- Seals a vacuum gate against a flat, lapped aluminium seat round an opening 1300 x 42 with R15 corners.
- It sits on the gate's face, 1330 x 70. From the middle, that face is flat to x = ±80, then stands 0.45 further out, toward the seat, at ±300 and 2.2 at ±665. The clamping force bends the ends back by about as much, so the clamped face is nearly straight.
- The gate tilts the last 1.6° onto the seat. Clamped, the two faces stop about 4.7 mm apart, or up to 5.1 with 1 bar pushing the gate off.
- Available clamping force: 9.9 kN all round.
- Gate metal must never touch the seat.
- 1 bar from either side, high vacuum, 120 °C bake.
- Needed: 60 a year.

A loose cord could be pulled from its groove as the gate leaves the seat, so I compression mould an FKM bead straight onto the primed gate. FKM stands the bake, and a soft 55 Shore A suits the force: over a 2683 mm line, 9.9 kN is 3.7 N/mm.

The line runs 4 mm outside the opening, at 1308 x 50 with R19 corners. The bead is 6 mm high. A 4.7 mm gap squeezes it by 1.3 mm, about 22%, and 5.1 mm still leaves 15%, which is the case to leak test.

Its foot is 6.1 mm wide, slightly more than its height, so it can't fold over as the gate tilts home. The flanks lean 24° to a crest of R0.8, which gives a narrow first contact. The ring follows the gate's raised ends in straight lengths with mitred joints.

The part in FreeCAD (millimetres):

```python
"""Gate seal. About the middle of the gate's face. The bead is wider than high, so it can't fold over, and it keeps the gate's metal off the seat."""

import math
import FreeCAD as App
import Part
from FreeCAD import Vector

SLOT_L = 1300
SLOT_H = 42
SLOT_R = 15
GATE_L = 1330
SEAL_LAND = 4  # from the slot's edge to the seal's centre line
GATE_SEAL = (SLOT_L + 2 * SEAL_LAND, SLOT_H + 2 * SEAL_LAND, SLOT_R + SEAL_LAND)
CAMBER = ((0, 0), (80, 0), (300, 0.45), (GATE_L / 2, 2.2))  # x, and how much further the face stands out there: the ends bend away from the seat
SEAL_H, BEAD_R, BEAD_FLANK, BEAD_FOOT = 6, 0.8, 24, 0.3
X, Y, Z = Vector(1, 0, 0), Vector(0, 1, 0), Vector(0, 0, 1)


def along_seal(section, line):
    """Sweeps a section round the +x half of a seal line."""
    length, height, radius = line
    start = section.translated(Vector(0, height / 2, 0))
    centre = Vector(length / 2 - radius, height / 2 - radius, 0)
    run = start.extrude(X * centre.x)
    turn = start.translated(X * centre.x)
    corner = turn.revolve(centre, -Z, 90)
    end = turn.rotated(centre, -Z, 90).extrude(Y * (-2 * centre.y))
    others = [run, corner, run.mirror(Vector(), Y), corner.mirror(Vector(), Y)]
    return end.multiFuse(others).removeSplitter()


flank = math.radians(BEAD_FLANK)
apex = SEAL_H - BEAD_R + BEAD_R / math.sin(flank)
root = (apex - BEAD_FOOT) * math.tan(flank)
bead_y = BEAD_R * math.cos(flank)
bead_z = SEAL_H - BEAD_R + BEAD_R * math.sin(flank)
left, right = Vector(0, -bead_y, bead_z), Vector(0, bead_y, bead_z)
sides = Part.makePolygon([
    left,
    Vector(0, -root, BEAD_FOOT),
    Vector(0, -root, 0),
    Vector(0, root, 0),
    Vector(0, root, BEAD_FOOT),
    right,
])
bead = Part.Arc(right, Vector(0, 0, SEAL_H), left).toShape()
section = Part.Face(Part.Wire(sides.Edges + [bead]))
ring = along_seal(section, GATE_SEAL)
slopes = [math.degrees(math.atan2(b[1] - a[1], b[0] - a[0])) for a, b in zip(CAMBER, CAMBER[1:])]

part = ring
for (x, rise), before, slope in zip(CAMBER[1:], slopes, slopes[1:]):
    bend = Vector(x, 0, 0)
    lift = Vector(0, 0, rise)
    # all that lies beyond the mitre
    beyond = Part.makeBox(GATE_L, 200, 200, Vector(x, -100, -100))
    beyond = beyond.rotated(bend, Y, -(before + slope) / 2).translated(lift)
    tilted = ring.rotated(bend, Y, -slope).translated(lift)
    part = part.cut(beyond).fuse(tilted.common(beyond))

result = part.fuse(part.mirror(Vector(), X)).removeSplitter()
Part.show(result)
```
